Each outdoor cabinet lock comes with two keys, 100,000 a year, turned by gloved fingers with up to 0.5 N m. The plug's cross-shaped keyway is 17.3 mm deep, with four arms that at the floor reach 3.05 mm from the axis, three 1.65 mm wide and one 1.25 mm; a draft of 0.5 degrees a side makes each 0.3 mm wider at the mouth. Round-tipped pins stand in every arm at 5.3, 8.5 and 11.7 mm from its floor; they must come to rest at a radius of 1.5, 2.0 or 2.5 mm, by the lot's code, and may never be lifted past 2.7 mm. The key hangs on a split ring of 0.7 mm wire and must show which way round it goes in.

The tip stops on the keyway's floor, so every cut is measured from the tip. The blank is die-cast zinc, the code is milled into its fins, and nickel plating follows.

Three fins are 1.6 mm thick and one is 1.2 mm. The narrow arm is 1.55 mm wide at the mouth, 0.05 mm too narrow for a thick fin, and tapers to 1.25 mm, so the key goes in one way only. A notch in the bow marks the first fin.

Over the coded length the fins reach 2.7 mm, the pins' limit. The nose and the cuts' flanks rise at 30 degrees so that pins ride up, and each cut has a 1 mm flat.

The bow is a disc of 24 mm: 0.5 N m there is a pair of 21 N finger forces. It is 1.8 mm thick, with fine pits for grip and a 5 mm hole for the ring. The 5.6 mm shank fades into it over 3.5 mm, so the neck has no sharp notch.

CAD program (CadQuery, mm):

```python
"""Key."""

from math import hypot, radians, sqrt, tan
import cadquery as cq

CUTS = (5.3, 8.5, 11.7)
DEPTHS = {"A": 1.5, "B": 2, "C": 2.5}  # radius of the key at a cut
CODE = ("ABB", "CAC", "ABC", "BCA")  # one word a fin; each lot is pinned and cut to a code of its own
BOW_D, BOW_T, BOW_Y, BOW_HOLE = 24, 1.8, -5.3, 5
LABEL_Y, LABEL_W, LABEL_H = -8.6, 11.5, 5.5
GRIP_PITCH = 1.5  # the bow's fine knurl as a grid of pits on one side
SHANK_D, SHANK_Y, KEY_TIP_Y = 5.6, -33.5, -67
BLEND_L = 3.5  # the shank fades into the bow, so that the neck is no notch
FIN_R, FIN_T, CODED_R, KEY_TIP_R, CUT_FLAT = 3, 1.6, 2.7, 0.8, 1
FINS = (FIN_T, FIN_T, FIN_T, 1.2)  # one thin fin lets the key in one way only
FLANK = 1 / tan(radians(30))  # run of the nose and of the cuts' flanks per mm of rise


def key_blank():
    """The ring's hole is the origin; the blade points along -y and the bow's notch marks the first fin."""
    bit = [(0, 0), (KEY_TIP_R, 0), (CODED_R, (CODED_R - KEY_TIP_R) * FLANK), (CODED_R, CUTS[-1] + 1), (FIN_R, CUTS[-1] + 5)]
    blade = (
        cq.Workplane("XY")
        .polyline([(r, KEY_TIP_Y + y) for r, y in bit] + [(FIN_R, SHANK_Y - 1), (SHANK_D / 2 - 0.1, SHANK_Y + 1), (0, SHANK_Y + 1)])
        .close()
        .revolve(360, (0, 0, 0), (0, 1, 0))
    )
    fins = cq.Workplane("XY")
    for row, fin in enumerate(FINS):
        fins = fins.union(
            cq.Workplane("XY", origin=(0, KEY_TIP_Y, 0))
            .box(2 * FIN_R, -KEY_TIP_Y, fin, centered=(False, False, True))
            .rotate((0, 0, 0), (0, 1, 0), -90 * row)
        )
    blade = blade.intersect(fins)

    neck_y = BOW_Y - BOW_D / 2 + 1
    shank = (
        cq.Workplane("XY")
        .polyline([(0, SHANK_Y - 2), (SHANK_D / 2, SHANK_Y), (SHANK_D / 2, neck_y), (BOW_T / 2 - 0.1, neck_y + BLEND_L), (0, neck_y + BLEND_L)])
        .close()
        .revolve(360, (0, 0, 0), (0, 1, 0))
    )

    notch = cq.Workplane("XY").moveTo(BOW_D / 2 + 1.5, BOW_Y).circle(2.5).extrude(BOW_T, both=True)
    bow = (
        cq.Workplane("XY")
        .moveTo(0, BOW_Y)
        .circle(BOW_D / 2)
        .moveTo(0, 0)
        .circle(BOW_HOLE / 2)
        .extrude(BOW_T / 2, both=True)
        .cut(notch)
    )

    label = (
        cq.Workplane("XY", origin=(0, LABEL_Y, BOW_T / 2 - 0.1))
        .rect(LABEL_W, LABEL_H)
        .extrude(0.1)
        .edges("|Z")
        .fillet(0.3)
    )

    step = GRIP_PITCH / sqrt(2)
    pits = [((i - j) * step, BOW_Y + (i + j) * step) for i in range(-7, 8) for j in range(-7, 8) if hypot(i, j) * GRIP_PITCH < BOW_D / 2 - 1.3]
    pits = [(x, y) for x, y in pits if hypot(x, y) > BOW_HOLE / 2 + 0.7 and hypot(x, y - neck_y) > BLEND_L + 0.5]
    pits = [(x, y) for x, y in pits if abs(x) > LABEL_W / 2 + 0.5 or abs(y - LABEL_Y) > LABEL_H / 2 + 0.5]
    pit = cq.Solid.makeCone(0.45, 0, 0.2, cq.Vector(0, 0, 0), cq.Vector(0, 0, -1))
    grip = (
        cq.Workplane("XY", origin=(0, 0, BOW_T / 2))
        .pushPoints(pits)
        .eachpoint(lambda loc: pit.moved(loc), useLocalCoordinates=True)
    )
    return blade.union(shank).union(bow).cut(label).cut(grip)


key = key_blank()
for row, word in enumerate(CODE):
    for cut, size in zip(CUTS, word):
        key = key.cut(
            cq.Workplane("XY", origin=(DEPTHS[size], KEY_TIP_Y + cut, 0))
            .polyline([(0, -CUT_FLAT / 2), (2, -CUT_FLAT / 2 - 2 * FLANK), (2, CUT_FLAT / 2 + 2 * FLANK), (0, CUT_FLAT / 2)])
            .close()
            .extrude(FIN_T, both=True)
            .rotate((0, 0, 0), (0, 1, 0), -90 * row)
        )

result = key
```
